An interlock plate in a circuit-breaker truck tilts by about 4° on a long pivot, lifted by a block that slides past and has 45° ramps at both ends. The pivot's axis lies 11 above the tray's floor and passes through 10.2 mm holes in the tray's two end walls, each 3 thick and 370 apart over their outer faces; measured from the front wall's outer face, against which a beam comes to rest, the plate's two 3 mm ears, also with 10.2 mm holes, begin at 25 and 243.7. Plate and the slide on it weigh about 0.9 kg, so the pivot carries less than 9 N, and the ramps push the plate lengthways both ways with less than that too; 1,500 are needed a year, for dusty rooms with occasional condensation.

With less than 9 N to carry, the pivot can be a plain rod. It is 10 mm bright bar in free-cutting steel, used at its bought diameter, which leaves 0.2 play in the holes. The lathe only faces, chamfers and grooves it, and it is then zinc plated.

It has no head, so it can be slid in through an end wall and the plate's ears. Four E-clips then hold everything, in grooves 8 across and 1.05 wide. The outer two sit just inside the end walls and keep the rod from moving either way. The inner two stand on either side of the plate's front ear with about 0.2 play, and take the ramps' push in both directions. The rear ear is left free along the rod.

The clips are 16 across and clear the floor by 3. The rod is 369.5 long: flush with the rear wall, but 0.5 short of the front one's face, so that the beam never meets it.

The part in FreeCAD (millimetres):

```python
"""Lock plate pivot. Its axis is y, which runs to the back; the outer face of the tray's front wall lies at y = 25."""

import FreeCAD as App
import Part
from FreeCAD import Vector

SHEET = 3
E_CLIP = {3.2: (7, 0.6), 5: (11, 0.7), 8: (16, 1), 12: (23, 1.3)}  # by groove: across, thick
LEAD_IN = 0.5
RACK_STROKE = 200
BEAM_D = 25
TRAY_BACK = 395
NUT_Y = 32
NUT_L = 40
SLIDER_Y = NUT_Y + NUT_L + RACK_STROKE
LOCK_YS = (50, SLIDER_Y - 0.3)
LOCK_CLIP_YS = (BEAM_D + SHEET + 0.1, LOCK_YS[0] - 1.2, LOCK_YS[0] + SHEET + 0.2, TRAY_BACK - SHEET - 1.1)
PIN_D = 10


def cylinder_y(radius, y, length):
    """A cylinder about the y axis, from y to the back."""
    return Part.makeCylinder(radius, length, Vector(0, y, 0), Vector(0, 1, 0))


pivot = cylinder_y(PIN_D / 2, BEAM_D + 0.5, TRAY_BACK - BEAM_D - 0.5)
pivot = pivot.makeChamfer(LEAD_IN, [e for e in pivot.Edges if isinstance(e.Curve, Part.Circle)])
for y in LOCK_CLIP_YS:
    width = E_CLIP[8][1] + 0.05
    pivot = pivot.cut(cylinder_y(PIN_D, y, width).cut(cylinder_y(4, y, width)))

result = pivot
Part.show(result)
```
